Staff charge, switch and reset a rental robot at its front, and this part carries what they touch. Heights are from the top of the bottom plate, x is from the robot's middle, positive to its right, and the front face lies 241 mm ahead of the robot's centre. At height 79: a breaker with a 12 mm bush at x -51, a 36 x 20 snap-in fuse holder at -20, a 19 mm key switch with flats 16 apart at 16, and a 20 mm charging socket with flats 18.5 apart at 45.

At height 34 a charging contact block has M4 screws at x ±44 and live screw ends within 60 x 30 mm of its middle. At height 115 a depth camera has M3 screws at x ±22.5 and its plug between them. The bottom plate has M4 threads at x ±30, 226 ahead of the centre, and another part's screw end at x 0, 230 ahead. The window in front is 122 wide; the deck is 134 up. Allow for a 50 N tug on the charging plug. 1,000 a year.

An L of 2 mm mild steel does this with one bend: a foot on the bottom plate and an upright face 130 mm high. At 126 mm wide it covers the window with 2 mm to spare at each side.

A tug of 50 N on the plug bends the face about its foot. The weakest place is the lower edge of the contact block's opening, where 54 mm of width is left. That is a strip of 27 mm at each side, and the socket sits over one of them. If this strip takes all of the 50 N x 63 mm, it sees 175 MPa, still under the steel's 235.

All openings are laser-cut in the flat. Those for key switch and socket have two flats, so turning a key or a plug's ring cannot spin the fitting and twist its wires. The 72 x 36 mm opening keeps the live screws of the contacts away from the steel. A 5.5 mm hole in the foot clears the neighbour's screw. Powder coat protects the face where hands and plugs rub.

CAD program (FreeCAD, mm):

```python
"""Service panel. z is from the floor, 34 below the top of the bottom plate."""

import math

import FreeCAD as App
import Part
from FreeCAD import Vector

FAR = 300
SIDES = (-1, 1)


def pair(x, y):
    return [(s * x, y) for s in SIDES]


def upright_plane(y):
    """Shapes placed on it have their x and y in x and z."""
    return App.Placement(Vector(0, y, 0), App.Rotation(Vector(1, 0, 0), 90))


BOTTOM_Z = 30
PLATE = 4
BOTTOM_TOP = BOTTOM_Z + PLATE
LOW_LUGS = [(-196, -176), (0, -226), (196, -176), (-200, 189), (0, 230), (200, 189)]
PANEL_Y = 241  # the service panel's front
DOCK_Z, SERVICE_Z, DEPTH_Z = 68, 113, 149
CLEAR = {3: 3.4, 4: 4.5, 5: 5.5, 6: 6.6, 8: 9}
SHEET = 2
PANEL_W, PANEL_SCREWS = 126, [(s * 30, 226) for s in SIDES]
PANEL_PATH = [(218, BOTTOM_TOP + SHEET / 2), (PANEL_Y - SHEET / 2, BOTTOM_TOP + SHEET / 2), (PANEL_Y - SHEET / 2, 164)]
BREAKER_X, FUSES_X, KEY_X, SOCKET_X, DEPTH_SCREWS = -51, -20, 16, 45, 22.5
KEY_BUSH = (19, 16)
SOCKET_BUSH = (20, 18.5)
FUSE_BOX = (36, 20)
DOCK_SCREW_X = 44


def discs(d, spots):
    return [Part.makeCylinder(d / 2, 2 * FAR, Vector(x, y, -FAR)) for x, y in spots]


def block(w, h, at):
    return Part.makeBox(w, h, 2 * FAR, Vector(at[0] - w / 2, at[1] - h / 2, -FAR))


def pad(w, h, r, at=(0, 0)):
    box = block(w, h, at)
    return box.makeFillet(r, [e for e in box.Edges if e.Length > FAR])


def flatted(d, flats, at=(0, 0)):
    """A circle with two flats."""
    return discs(d, [at])[0].common(block(flats, 2 * d, at)).Solids[0]


def folded(path, thick, width):
    """A strip bent once along path, which is its middle in y and z, with an inside radius of one thickness."""
    (start, low), (upright, _), (_, top) = path
    half = thick / 2
    bend_y, bend_z = upright - half - thick, low + half + thick

    def point(y, z):
        return Vector(-width / 2, y, z)

    def on_bend(radius, angle):
        a = math.radians(angle)
        return point(bend_y + radius * math.cos(a), bend_z + radius * math.sin(a))

    outer = [on_bend(2 * thick, angle) for angle in (-90, -45, 0)]
    inner = [on_bend(thick, angle) for angle in (0, -45, -90)]
    ends = [point(start, low - half), point(upright + half, top), point(upright - half, top), point(start, low + half)]
    edges = [
        Part.LineSegment(ends[0], outer[0]).toShape(),
        Part.Arc(*outer).toShape(),
        Part.LineSegment(outer[2], ends[1]).toShape(),
        Part.LineSegment(ends[1], ends[2]).toShape(),
        Part.LineSegment(ends[2], inner[0]).toShape(),
        Part.Arc(*inner).toShape(),
        Part.LineSegment(inner[2], ends[3]).toShape(),
        Part.LineSegment(ends[3], ends[0]).toShape(),
    ]
    return Part.Face(Part.Wire(edges)).extrude(Vector(width, 0, 0))


def camera_cutouts(z):
    """For a depth camera's plug and screws."""
    return [pad(22, 14, 3, (0, z)), *discs(CLEAR[3], pair(DEPTH_SCREWS, z))]


panel = folded(PANEL_PATH, SHEET, PANEL_W)
panel = panel.cut(Part.makeCompound([*discs(CLEAR[4], PANEL_SCREWS), *discs(CLEAR[5], LOW_LUGS[4:5])]))  # the middle one clears a skirt screw

cutouts = [*discs(12.2, [(BREAKER_X, SERVICE_Z)]), pad(*(size + 0.2 for size in FUSE_BOX), 1, (FUSES_X, SERVICE_Z))]  # M12 bush, fuse holder
cutouts += [flatted(d + 0.2, flats + 0.2, (x, SERVICE_Z)) for x, (d, flats) in ((KEY_X, KEY_BUSH), (SOCKET_X, SOCKET_BUSH))]  # 19 mm key switch and GX20, which their flats keep from turning
cutouts += [pad(72, 36, 3, (0, DOCK_Z)), *discs(CLEAR[4], pair(DOCK_SCREW_X, DOCK_Z))]
cutouts += camera_cutouts(DEPTH_Z)
panel = panel.cut(Part.makeCompound(cutouts).transformed(upright_plane(PANEL_Y).toMatrix()))

result = panel
Part.show(result)
```
